- Purpose: the running surface for a finger's base pivot in a prosthetic hand, in a light-alloy knuckle that would wear.
- The pivot is a stainless pin of 2.5 mm that turns back and forth through 90 degrees.
- The knuckle has two cheeks, each 1.7 mm thick, with a part in each. Between them a coil spring fills the gap; outside them an ear of the finger passes at 0.2 mm. Nothing may stand out of either face.
- The cheek ends 3.2 mm ahead of the pivot's centre, and its hole can be reamed to suit, up to 4 mm.
- Load: about 140 N on each at the worst push on the fingertip.
- The joint is open to dust, and greased only at assembly.
- 1,600 a year.

A stainless pin running on aluminium would soon wear it oval, so the bush is phosphor bronze, turned, reamed and parted off the bar in one chucking.

Its length equals the cheek, 1.7 mm, so both faces lie flush. The bore is 2.55 mm, 0.05 mm over the pin. Pressure at the worst load is 140 / (2.5 x 1.7) = 33 MPa, which greased bronze bears at this slow swing. The outside is 3.5 mm: a wall of just under 0.5 mm can still be turned, and the cheek keeps about 1.4 mm of metal ahead of the hole.

So thin a ring would close on its pin if it were pressed in. It is meant to be bonded into a hole reamed 0.03 mm over size, and a lead-in of 0.15 x 0.3 mm at one end starts it without scraping off the adhesive.

The model, in CadQuery:

```python
"""Knuckle bush."""

import cadquery as cq

PIVOT_RUN = 2.55
BUSH_D = 3.5
KNUCKLE_BUSH_L = 1.7
BUSH_LEAD_IN = [(BUSH_D / 2 - 0.15, 0), (BUSH_D / 2, 0.3)]


def turned(profile):
    """The solid that an outline of (radius, z) sweeps about z."""
    return cq.Workplane("XZ").polyline(profile).close().revolve(360, (0, 0), (0, 1))


length = KNUCKLE_BUSH_L

result = turned([(PIVOT_RUN / 2, 0), *BUSH_LEAD_IN, (BUSH_D / 2, length), (PIVOT_RUN / 2, length)])
```
